Two of these reach forward from an underwater vehicle's frame, one each side, and carry the bow structure: 40 a year. Take y = 0 at the float's nose, aft positive, and z = 0 at the bow structure's underside.

The rail stands on a 76.2 mm square 6061 post whose top is at z = -76.2, from y = 294 to 370. A 76.2 mm cross beam joins its inner face at y = 20. The bow structure sits on top and is held at y = -35 and -85. A fender lies on the outer face, held by M8 screws at y = -40 and 300, 38 mm below the top.

At 3 g each rail bears 1.2 kN at y = -120 and 0.44 kN at y = 20. It works at 3000 m, and must trap no air. Float foam lies over the rail's top from y = 0 aft, and behind its rear end from y = 370.

The load bends the rail most at the post's front edge: 1.2 kN × 414 mm + 0.44 kN × 274 mm = 0.62 kN m. A 76.2 mm square 6061 box with 12.7 mm walls has a section modulus of 59 cm³, so it sees about 10 MPa. Threads set the wall: 12.7 mm gives M10 more than its own diameter.

It is sawn 480 mm long, from y = -110 to 370, and drilled in a jig. Width and height match post and beam, so the welds join flush faces.

Two M10 holes in the top take the bow structure. The M8 holes go through both side walls, so one piece serves port and starboard. The front end stays open, which floods and vents the tube without further holes.

CAD program (FreeCAD, mm):

```python
"""Chin rail. y is as in the brief; z = 0 is the tube's middle, 38.1 mm below the bow structure's underside."""

import FreeCAD as App
import Part
from FreeCAD import Vector

TUBE = 76.2
WALL = 12.7  # the welded frame bears a lift at 3 g, and takes M8 and M10 threads
FLOAT_Z = 940
CHIN_Z = 1290
CHIN_Y = 370
CHIN_RAIL = (-110, CHIN_Y)
CHIN_SCREWS = [(-40, CHIN_Z - TUBE / 2), (300, CHIN_Z - TUBE / 2), (CHIN_Y - TUBE / 2, FLOAT_Z + 60)]
BAR_BOLT_YS = (-35, -85)
DOWN = Vector(0, 0, -1)
STARBOARD = Vector(-1, 0, 0)
NX = STARBOARD


def holes(d, depth, points, way=DOWN):
    return [Part.makeCylinder(d / 2, depth, Vector(*p), way) for p in points]


def box_tube(start, end, w=TUBE, h=TUBE, wall=WALL):
    length = end - start
    outer = Part.makeBox(w, length, h, Vector(-w / 2, start, -h / 2))
    inner = Part.makeBox(w - 2 * wall, length, h - 2 * wall, Vector(wall - w / 2, start, wall - h / 2))
    return outer.cut(inner)


def make_chin_rail():
    part = box_tube(*CHIN_RAIL)
    part = part.cut(holes(8, TUBE, [(TUBE / 2, y, 0) for y, _ in CHIN_SCREWS[:2]], NX))
    part = part.cut(holes(10, WALL, [(0, y, TUBE / 2) for y in BAR_BOLT_YS]))
    return part


result = make_chin_rail()
Part.show(result)
```
